This piece carries a 400 W motor on its machine and holds the front bearing. Take z rearward from the mounting face.

Machine: 94 H7 bore, four M8 bolts on a 120 mm circle at 45°, face 104 mm square. Housing: joint at z 10, bore 93 mm down to z 28, sealed by a 90 x 1.5 O-ring. Four M4 screws arrive from behind on a 104 mm circle, at 60° and every 90°, reaching z 5. Two 3 x 36 mm dowels at radius 49.6, 11° and 169°, must stand 30 mm out.

Bearing: 6004 (42 x 12 mm), z 9 to 21, put in from behind. A 1.5 mm plate with three M3 x 8 screws on a 52 mm circle, at 0°, 120° and 240°, clamps its outer ring. The shaft is 14 mm in front of it; the inner ring must be backed from the front during pressing.

The belt puts 369 N on the bearing. 10,000 a year.

One casting should locate both the machine and the bearing, so the pilot and the bearing seat are turned on the same piece. It is die-cast in A380.

The pilot is 94 h7 and 2 mm high. The tool runs 0.1 mm past the mounting face into a relief, so no fillet can hold the motor off its plate. The 92.96 mm spigot carries the O-ring in a 90.6 mm groove, which squeezes the cord by 20%.

The bearing sits in a 41.98 mm seat against six pads. The hub ends 0.2 mm short of the outer ring, so the plate always bears on the ring. A 24 mm opening admits a tube that backs the inner ring.

Behind the front face's groove the back steps too, which keeps most of the web 3.5 to 4 mm thick for casting. Six ribs tie the hub to the spigot. Pockets 6.5 mm deep lighten the flange beside the bolts. The three blind holes in the front land carry no load here.

CAD program (build123d, mm):

```python
"""Front bracket."""

import math
from functools import cache
from build123d import *

FRAME = 104
FRAME_R = 6
FLANGE_T = 10
FLANGE_PARTING = 7.5
FLANGE_DRAFT = 1.5
BOLT_CIRCLE = 120  # for four M8 bolts
BOLT_HOLE = 9
PILOT_D = 93.98
PILOT_H = 2
RELIEF_D = 97.5
RELIEF_DEEP = 0.8
UNDERCUT_Z = 0.1  # the pilot is turned on into the relief, so that no fillet stands above the mounting face
REAR_NOTCH = (33, 39.5, 1.2)  # in the flange's upper rear edge: from, to, depth
FACE_GROOVE = (59.5, 72)  # inner and outer diameter
FACE_GROOVE_DEEP = 3.5
OPENING_D = 24
OPENING_END = 7
FACE_HOLE_D = 3.5
FACE_HOLE_CIRCLE = 34
FACE_HOLE_ANGLES = (60, 180, 300)
FACE_HOLE_DEEP = 5
STOCK = 0.5  # left on the castings for turning
EDGE, SMALL_EDGE = 0.5, 0.3  # lead-in chamfers and broken edges
ROOT_R = 0.6  # at the feet of ribs and bosses
WEB_Z = 5
CHANNEL_Z = 2
HUB_D = 48
SHOULDER_D, SHOULDER_PAD = 37, 6
SPIGOT_D = 92.96
SPIGOT_BORE = 86
SPIGOT_END = 16
SEAL_GROOVE_D, SEAL_GROOVE_W = 90.6, 2
SEAL_Z = 13
POCKET = ((46.8, 13.5), (49.5, 13.5), (49.5, 35.5), (44.5, 34), (37, 34), (43, 24))  # one of eight, beside the bolt holes
POCKET_DEEP = 7
TIE_BOSS_D, TIE_LEAD_D = 9.6, 2.8
RIB_T = 2.5
RIB_COUNT = 6
RETAINER_CIRCLE = 52
RETAINER_ANGLES = (0, 120, 240)
RETAINER_BOSS_D = 6.2
RETAINER_HOLE_DEEP = 10
FRONT_BEARING = (20, 42, 12, 27, 6.35)
FRONT_BEARING_Z = 9
HUB_END = FRONT_BEARING_Z + FRONT_BEARING[2]
RETAINER_NIP = 0.2  # the outer ring stands this far out of its seat, more than its width can fall short
HUB_FACE = HUB_END - RETAINER_NIP
FRONT_SEAT_D = FRONT_BEARING[1] - 0.02  # N7, for a bearing of clearance C3
TIE_CIRCLE = 104  # housing screws
TIE_ANGLES = (60, 150, 240, 330)
TIE_TAP_DEEP = 7.2
DOWEL_D = 3
DOWEL_R = 49.6
DOWEL_ANGLES = (11, 169)
DOWEL_DEEP = 6


def tan(degrees):
    return math.tan(math.radians(degrees))


def polar(r, degrees):
    return r * math.cos(math.radians(degrees)), r * math.sin(math.radians(degrees))


def level(z):
    return Plane.XY.offset(z)


def turned(points, rounds=()):
    """A section of (radius, z) points to revolve; rounds gives (index, radius) of rounded corners."""
    with BuildSketch(Plane.XZ) as section:
        Polygon(*points, align=None)
        for k, r in rounds:
            fillet(section.vertices().sort_by_distance((*points[k], 0))[0], r)
    return section.sketch


def discs(places, d, z=0):
    with BuildSketch(level(z)) as sketch:
        with Locations(*places):
            Circle(d / 2)
    return sketch.sketch


def drilled(d, deep, mouth=0):
    """A drilled hole along +z from z = 0, with its point and a countersink."""
    lead = [(mouth / 2, 0), (d / 2, (mouth - d) / 2)] if mouth else [(d / 2, 0)]
    with BuildPart() as hole:
        revolve(turned([(0, 0), *lead, (d / 2, deep), (0, deep + 0.3 * d)]), Axis.Z)
    return hole.part


def seal_groove(d, z):
    """The section of an O-ring's groove in a spigot."""
    a, b = z - SEAL_GROOVE_W / 2, z + SEAL_GROOVE_W / 2
    return turned([(d / 2, a), (FRAME, a), (FRAME, b), (d / 2, b)])


@cache
def bracket_casting():
    """The front bracket as it leaves the die."""
    pilot, relief, spigot = PILOT_D / 2 + STOCK, RELIEF_D / 2, SPIGOT_D / 2 + STOCK
    land, ring = (d / 2 for d in FACE_GROOVE)
    floor, seat = FACE_GROOVE_DEEP - PILOT_H, FRONT_BEARING[1] / 2 - STOCK
    opening, inside, back = OPENING_D / 2 - STOCK, SPIGOT_BORE / 2, FLANGE_T + STOCK
    with BuildPart() as casting:
        # flange, drafted both ways from the parting line, with cored bolt holes
        with BuildSketch(level(FLANGE_PARTING)) as flange:
            RectangleRounded(FRAME, FRAME, FRAME_R)
        extrude(flange.sketch, amount=-FLANGE_PARTING - STOCK, taper=FLANGE_DRAFT)
        extrude(flange.sketch, amount=back - FLANGE_PARTING, taper=FLANGE_DRAFT)
        waist = BOLT_HOLE / 2
        with BuildPart(mode=Mode.PRIVATE) as pin:
            revolve(turned([(0, -1), (waist + (FLANGE_PARTING + 1) * tan(2), -1), (waist, FLANGE_PARTING), (waist + 0.2, back + 1), (0, back + 1)]), Axis.Z)
        with PolarLocations(BOLT_CIRCLE / 2, 4, 45):
            add(pin.part, mode=Mode.SUBTRACT)
        ends = casting.faces().filter_by(Plane.XY).sort_by(Axis.Z)
        chamfer(ends[0].edges() + ends[-1].edges(), STOCK + SMALL_EDGE)
        # notch in the upper rear edge, down to the parting line
        start, end, deep = REAR_NOTCH
        with BuildSketch(level(FLANGE_PARTING)) as notch:
            with Locations(((start + end) / 2, FRAME / 2)):
                RectangleRounded(end - start, 2 * deep, ROOT_R)
        extrude(notch.sketch, amount=back - FLANGE_PARTING, taper=-3, mode=Mode.SUBTRACT)
        # pilot, groove and land in front; spigot, web and bearing hub behind
        revolve(turned([(0, -1), (relief + 0.4, -1), (relief, RELIEF_DEEP), (spigot, RELIEF_DEEP), (spigot, back + 1), (0, back + 1)]), Axis.Z, mode=Mode.SUBTRACT)
        section = [
            (opening + 0.3, -PILOT_H), (land, -PILOT_H), (land + 0.3, floor), (ring - 0.3, floor), (ring, -PILOT_H),
            (pilot - 0.15, -PILOT_H), (pilot, RELIEF_DEEP), (relief, RELIEF_DEEP), (relief, back), (spigot, back),
            (spigot - 0.2, SPIGOT_END + STOCK), (inside + 0.3, SPIGOT_END + STOCK), (inside - 0.5, CHANNEL_Z),
            (ring + 3.2, CHANNEL_Z), (ring + 2.8, WEB_Z), (land - 2, WEB_Z), (land - 2.3, CHANNEL_Z),
            (HUB_D / 2 + 0.5, CHANNEL_Z), (HUB_D / 2, HUB_FACE + STOCK), (seat + 0.25, HUB_FACE + STOCK), (seat - 0.4, CHANNEL_Z),
            (opening + 3.4, CHANNEL_Z), (opening + 3.1, OPENING_END), (opening, OPENING_END),
        ]
        rounds = [(1, 0.4), (2, 0.5), (3, 0.5), (4, 0.5), *[(k, 1) for k in (12, 13, 14, 15, 16, 17, 20, 21)]]
        revolve(turned(section, rounds), Axis.Z)
        # pockets in the back of the flange, and cored leads for the housing screws
        ties = [polar(TIE_CIRCLE / 2, a) for a in TIE_ANGLES]
        with BuildSketch(level(back)) as pockets:
            with PolarLocations(0, 4):
                Polygon(*POCKET, align=None)
                Polygon(*[(x, -y) for x, y in POCKET[::-1]], align=None)
            with Locations(*ties):
                Circle(TIE_BOSS_D / 2, mode=Mode.SUBTRACT)
            fillet(pockets.vertices(), 0.9)
        with BuildPart(mode=Mode.SUBTRACT) as cores:
            extrude(pockets.sketch, amount=-POCKET_DEEP, taper=2)
            fillet(cores.edges().group_by(Axis.Z)[0], ROOT_R)
        extrude(discs(ties, TIE_LEAD_D, back), amount=-POCKET_DEEP, taper=1.5, mode=Mode.SUBTRACT)
        # ribs, pads for the bearing's outer ring, and retainer bosses
        root = CHANNEL_Z - 0.5
        with BuildSketch(level(root)) as ribs:
            with PolarLocations((HUB_D / 2 + inside) / 2, RIB_COUNT):
                Rectangle(inside - HUB_D / 2 + 3, RIB_T + 0.7)
        with BuildPart():
            extrude(ribs.sketch, amount=back - root, taper=2)
            extrude(discs([polar(RETAINER_CIRCLE / 2, a) for a in RETAINER_ANGLES], RETAINER_BOSS_D + 0.7, root), amount=HUB_FACE + STOCK - root, taper=1)
        fillet([e for e in casting.edges(Select.NEW) if e.center().Z < HUB_FACE], ROOT_R)
        with BuildSketch(level(root)) as pads:
            with PolarLocations(SHOULDER_D / 2 - 0.3, RIB_COUNT, 180 / RIB_COUNT):
                Rectangle(4, SHOULDER_PAD, align=(Align.MIN, Align.CENTER))
        extrude(pads.sketch, amount=FRONT_BEARING_Z + STOCK - root, taper=2)
        # three blind holes in the land, each in a boss
        spots = [polar(FACE_HOLE_CIRCLE / 2, a) for a in FACE_HOLE_ANGLES]
        extrude(discs(spots, FACE_HOLE_D + 4, CHANNEL_Z - 1), amount=WEB_Z - CHANNEL_Z + 1, taper=3)
        extrude(discs(spots, FACE_HOLE_D + 0.2, -PILOT_H), amount=FACE_HOLE_DEEP, taper=3, mode=Mode.SUBTRACT)
    return casting.part


def bracket_front_cut():
    """The turned path over the pilot and into the relief, as (radius, z)."""
    r = PILOT_D / 2
    return [(r - EDGE, -PILOT_H), (r, EDGE - PILOT_H), (r, UNDERCUT_Z)]


def bracket_rear_cut():
    """The turned path over the spigot, as (radius, z)."""
    r = SPIGOT_D / 2
    return [(r - EDGE, SPIGOT_END), (r, SPIGOT_END - 2 * EDGE), (r, FLANGE_T)]


def bracket_bore_cut():
    """The bored path through the hub, as (radius, z)."""
    r = FRONT_SEAT_D / 2
    return [(r + EDGE, HUB_FACE), (r, HUB_FACE - EDGE), (r, FRONT_BEARING_Z), (SHOULDER_D / 2 - 1, FRONT_BEARING_Z)]


far, opening = FRAME, OPENING_D / 2
with BuildPart() as bracket:
    add(bracket_casting())
    # pilot and mounting face; beside the pilot the relief is only as deep as the turning tool reaches
    revolve(turned([*bracket_front_cut(), (RELIEF_D / 2, UNDERCUT_Z), (RELIEF_D / 2, 0), (far, 0), (far, -PILOT_H)]), Axis.Z, mode=Mode.SUBTRACT)
    # spigot, joint face and seal groove
    inside = SPIGOT_BORE / 2 - 1
    revolve(turned([(inside, SPIGOT_END), *bracket_rear_cut(), (far, FLANGE_T), (far, HUB_END), (inside, HUB_END)]), Axis.Z, mode=Mode.SUBTRACT)
    revolve(seal_groove(SEAL_GROOVE_D, SEAL_Z), Axis.Z, mode=Mode.SUBTRACT)
    # hub face, bearing seat and shaft opening
    bore = [(inside, HUB_END + 1), (inside, HUB_FACE), *bracket_bore_cut(), (opening, FRONT_BEARING_Z), (opening, EDGE - PILOT_H), (opening + EDGE, -PILOT_H), (0, -PILOT_H), (0, HUB_END + 1)]
    revolve(turned(bore), Axis.Z, mode=Mode.SUBTRACT)
    # M3 for the retainer, M4 for the housing, and the dowel holes
    with Locations(*[Location((*polar(RETAINER_CIRCLE / 2, a), HUB_FACE), (180, 0, 0)) for a in RETAINER_ANGLES]):
        add(drilled(3, RETAINER_HOLE_DEEP), mode=Mode.SUBTRACT)
    with Locations(*[Location((*polar(TIE_CIRCLE / 2, a), FLANGE_T), (180, 0, 0)) for a in TIE_ANGLES]):
        add(drilled(4, TIE_TAP_DEEP), mode=Mode.SUBTRACT)
    with Locations(*[Location((*polar(DOWEL_R, a), FLANGE_T), (180, 0, 0)) for a in DOWEL_ANGLES]):
        add(drilled(DOWEL_D, DOWEL_DEEP + EDGE, DOWEL_D + 0.6), mode=Mode.SUBTRACT)

result = bracket.part
```
